Behind a toy dog's smoked visor, this piece must hide the inside of the head and carry the eye unit. Visor and head share one 2 mm skin. Take as datum the middle of the light guide's rear face. The visor's edge reaches 34.5 mm behind it at the cheeks, and lies 23.5 mm above it and 9 mm ahead at the middle of the brow. The eyes sit 14 mm to each side. In each, a light guide pushes forward a ring 20 mm across and 1.9 mm wide, broken for 1.3 mm at both sides, and a bar of 3.5 by 1.6 mm. The guide's plate is 1.4 mm thick, with 2.2 mm screws 9.5 mm above and below the datum. The front of the muzzle, with the nose, is part of the head and joins it at the chin. A 5 mm post crosses the muzzle 40.8 mm ahead and 31.5 mm down. The nose may be pushed with 50 N. 20,000 a year.

Whatever shows through the smoked visor has to be black and unbroken except where light comes out. I line the visor with a moulded shell of black ABS, 1.3 mm thick, that follows the skin 0.1 mm behind it. It also backs the head's muzzle when the nose is pushed; how far that helps at 50 N is to be tested.

At the brow and the back of the cheek the rim runs 2 to 2.5 mm past the visor's edge, under the head's wall, and covers the joint there. Between those two places the ear's seat leaves little room: the rim narrows to 0.1 mm past the edge, and clears the seat by about 0.2 mm. Low on the cheek it runs about 0.5 mm past. Wherever the rim stopped short of the edge, a strip of the head's inside would show through the visor. Mouldings can vary by as much as that 0.1 mm, so the first ones are to be looked at there for a pale line.

The slots are nominally 0.15 mm larger all round than the light guide's segments. The breaks in each ring widen forward with their draft, and leave a bridge of about 1.1 mm at the eye's outer side and 1.4 mm at its inner side; these bridges hold the disc inside the ring. Two posts reach back to the guide's plate and take the screws.

At the muzzle the shell is forked by 5.6 mm to pass the post. Slots, posts and fork all lie fore and aft, which is how the mould opens.

CAD program (CadQuery, mm):

```python
"""Face shell. Backs visor and muzzle, hides the inside of the head, and carries the eye unit.

x runs toward the tail, y up and z to the dog's left; the brief's datum lies at (-91, 159.5, 0).
"""

import math
import cadquery as cq

HEAD_ROWS = (
    (-75, 198, -44, 194.5, 11, 2, 2, 0.2),
    (-95, 191, -22, 185.5, 28.5, 2, 2.2, 0.1),
    (-104, 177.5, -13, 169.5, 35.5, 2.4, 2.4, 0),
    (-109, 161.5, -13, 151.5, 37, 2.5, 2.6, -0.12),
    (-111.5, 148, -21, 136.5, 36, 2.6, 2.7, -0.2),
    (-117.5, 142.5, -31.5, 127, 35.3, 2.4, 2.8, -0.27),
    (-133.5, 139.5, -42.5, 120, 34, 2.1, 2.9, -0.34),
    (-138, 127, -53, 112, 33, 2.1, 2.9, -0.29),
    (-130, 111, -62.5, 104.5, 29, 2.05, 2.9, -0.1),
    (-117, 99, -72, 99, 21, 2, 2.9, 0.05),
    (-104, 94.5, -85, 94, 9.5, 2, 2.6, 0.1),
)
WALL = 2
RIB_DRAFT = 0.75
PLAY = 0.1
LEAD_IN = 0.3
PRESS_BOSS_D = 5
FAR = 45  # beyond any half shell
SMALL_SCREW = (2.2, 4.2, 1.83, 1.8, 4.4, 4.5)
HEAD_PINS = ((-131.8, 128), (-86, 186))  # press pins in muzzle and brow
# The rim passes the visor's edge all along brow and cheek; from (-69, 170.7) to (-62, 165.2) the ear's seat leaves no room for more
FACE_RIM = ((-112, 190), (-100, 185), (-84, 179.3), (-75, 174), (-69, 170.7), (-62, 165.2), (-55.8, 156), (-54, 146), (-58.8, 132), (-71.6, 117.5), (-86, 108.3), (-98, 103.2), (-107, 101.5), (-125, 99), (-143, 112), (-143, 150))
FACE_INSET, FACE_T, FACE_RELIEF = WALL + PLAY, 1.3, (-119, 112, 11)  # the relief blunts its edge over the chin
EYES = cq.Location((-91, 159.5, 0), (0, 1, 0), -90)  # back of the light guide, z forward
EYE_PITCH, EYE_OD, EYE_STROKE, EYE_BREAK, PUPIL = 28, 20, 1.9, 1.3, (3.5, 1.6)
GUIDE_T = 1.4
GUIDE_L = 20
EYE_SCREWS = ((0, 9.5), (0, -9.5))


def skin_point(rows, along, angle):
    """A point of the smooth surface that the rows steer as a B-spline; each rib is a superellipse."""
    k = min(int(along), len(rows) - 4)
    u = along - k
    weights = ((1 - u) ** 3, 3 * u**3 - 6 * u**2 + 4, -3 * u**3 + 3 * u**2 + 3 * u + 1, u**3)
    ax, ay, bx, by, half, full_a, full_b, shift = (sum(w * v for w, v in zip(weights, column)) / 6 for column in zip(*rows[k : k + 4]))
    c, s = math.cos(angle), math.sin(angle)
    full = (full_a * (1 + c) + full_b * (1 - c)) / 2
    reach = (abs(c) ** full + abs(s) ** full) ** (-1 / full)
    a = (1 + c * reach + shift * (1 - (c * reach) ** 2)) / 2
    return cq.Vector(bx + (ax - bx) * a, by + (ay - by) * a, half * s * reach)


def skin(rows, inset=0, around=40):
    """The solid lofted through the rows, less a wall of inset. Its ends are domed."""
    pole = lambda r: ((r[0] + r[2]) / 2, (r[1] + r[3]) / 2) * 2 + (0, *r[5:])
    beyond = lambda end, before: tuple(2 * a - b for a, b in zip(end, before))
    rows = (pole(rows[0]), *rows, pole(rows[-1]))
    spans, tip, step = len(rows) - 1, 0.12, 0.02
    rows = (beyond(rows[0], rows[1]), *rows, beyond(rows[-1], rows[-2]))
    first, last, count = tip, spans - tip, 3 * spans
    middle = (skin_point(rows, spans / 2, 0) + skin_point(rows, spans / 2, math.pi)) * 0.5
    normal = lambda t, a: (skin_point(rows, t + step, a) - skin_point(rows, t - step, a)).cross(skin_point(rows, t, a + step) - skin_point(rows, t, a - step)).normalized()
    outward = math.copysign(1, normal(spans / 2, 1).dot(skin_point(rows, spans / 2, 1) - middle))
    ribs = []
    for i in range(count + 1):
        along, points = first + (last - first) * i / count, []
        for j in range(around):
            angle = 2 * math.pi * (j / around + 0.6)
            points.append(skin_point(rows, along, angle) - normal(along, angle) * (outward * inset))
        if i in (0, count):
            centre = sum(points, cq.Vector()) * (1 / around)
            rib = points[round(0.4 * around)] - points[round(0.9 * around)]
            square = cq.Vector(-rib.y, rib.x, 0).normalized()
            points = [p - square * (p - centre).dot(square) for p in points]
        ribs.append([*points, points[0]])
    side = cq.Face.makeSplineApprox(ribs, tol=0.02, minDeg=3, maxDeg=3)
    ends = [cq.Face.makeFromWires(cq.Wire.assembleEdges([e])) for e in side.Edges() if (e.startPoint() - e.endPoint()).Length < 1e-4]
    return cq.Solid.makeSolid(cq.Shell.makeShell([side, *ends]))


def head_skin(inset=0):
    return skin(HEAD_ROWS, inset)


def lean(height):
    return abs(height) * math.tan(math.radians(RIB_DRAFT))


def post(d, z0, z1):
    """A round post, d across at z0, that widens toward z1 by its draft."""
    return cq.Solid.makeCone(d / 2, d / 2 + lean(z1 - z0), z1 - z0, cq.Vector(0, 0, z0), cq.Vector(0, 0, 1))


def rib(x0, x1, y0, y1, z0, z1):
    """A block, true to size at z0, that widens toward z1 by its draft."""
    more = 2 * lean(z1 - z0)
    root = cq.Plane(origin=((x0 + x1) / 2, (y0 + y1) / 2, z1), xDir=(1, 0, 0), normal=(0, 0, z0 - z1))
    return cq.Workplane(root).rect(x1 - x0 + more, y1 - y0 + more).extrude(abs(z1 - z0), taper=RIB_DRAFT)


def turned(*corners):
    """The solid turned about z from corners (r, z)."""
    return cq.Workplane("XZ").polyline(corners).close().revolve(360, (0, 0, 0), (0, 1, 0))


def wall_z(solid, x, y):
    inside = cq.Edge.makeLine(cq.Vector(x, y, 0), cq.Vector(x, y, FAR)).intersect(solid)
    return max(v.Z for v in inside.Vertices())


def pilot(screw, z0, z1):
    """The hole for a screw that enters at z0, with its lead-in; it ends at z1, or where its core pin would get too slender."""
    r = screw[3] / 2
    z1 = min(z1, z0 + 10 * screw[3])
    return turned((0, z0), (r + LEAD_IN, z0), (r, z0 + LEAD_IN), (r - 0.8 * lean(z1 - z0), z1), (0, z1))


def side_window(points):
    """An outline in side view, drafted from the parting to both sides."""
    tangents = [(cq.Vector(b) - cq.Vector(a)).normalized() for a, b in zip(points[:1] + points[:-1], points[1:] + points[-1:])]
    outlines = []
    for z in (-FAR, 0, FAR):
        grow = lean(FAR / 2) - lean(z)
        edge = cq.Edge.makeSpline([cq.Vector(*p, z) + cq.Vector(-t.y, t.x, 0) * grow for p, t in zip(points, tangents)])
        outlines.append(cq.Wire.assembleEdges([edge, cq.Edge.makeLine(edge.endPoint(), edge.startPoint())]))
    return cq.Solid.makeLoft(outlines, True)


def eye_places():
    return [cq.Location((way * EYE_PITCH / 2, 0, 0)) for way in (-1, 1)]


def eye_segments(play):
    """Slots for the upper arc, lower arc and pupil of each eye."""
    outer, inner = EYE_OD / 2 + play, EYE_OD / 2 - EYE_STROKE - play
    eye = (
        cq.Workplane()
        .circle(outer)
        .circle(inner)
        .extrude(GUIDE_L)
        .cut(rib(-EYE_OD, EYE_OD, play - EYE_BREAK / 2, EYE_BREAK / 2 - play, 0, GUIDE_L))
        .union(rib(-PUPIL[0] / 2 - play, PUPIL[0] / 2 + play, -PUPIL[1] / 2 - play, PUPIL[1] / 2 + play, GUIDE_L, 0))
    )
    return [segment.moved(place) for place in eye_places() for segment in eye.solids().vals()]


def nose_notch():
    """Forks the face shell round the muzzle's press pin."""
    (x, y), r = HEAD_PINS[0], PRESS_BOSS_D / 2 + 3 * PLAY
    return rib(-FAR, FAR, y - r, y + r, -x - r, FAR - x).rotate((0, 0, 0), (0, 1, 0), -90)


x, y, z = FACE_RELIEF
inner_skin = head_skin(FACE_INSET + FACE_T)
hollow = cq.Workplane(obj=inner_skin)
for spot in EYE_SCREWS:
    hollow = hollow.cut(cq.Workplane(obj=post(SMALL_SCREW[4], GUIDE_T, FAR).moved(EYES * cq.Location((*spot, 0)))))

shell = (
    cq.Workplane(obj=head_skin(FACE_INSET))
    .intersect(cq.Workplane(obj=side_window(FACE_RIM)))
    .cut(hollow)
    .cut(nose_notch())
    .cut(rib(-z, z, y - FAR, y, -x, FAR).rotate((0, 0, 0), (0, 1, 0), -90))
)

room = inner_skin.moved(EYES.inverse)
for spot in EYE_SCREWS:
    hole = pilot(SMALL_SCREW, GUIDE_T, wall_z(room, *spot) - 1)
    shell = shell.cut(cq.Workplane(obj=hole.val().moved(EYES * cq.Location((*spot, 0)))))

for slot in eye_segments(1.5 * PLAY):
    shell = shell.cut(cq.Workplane(obj=slot.moved(EYES)))

result = shell
```
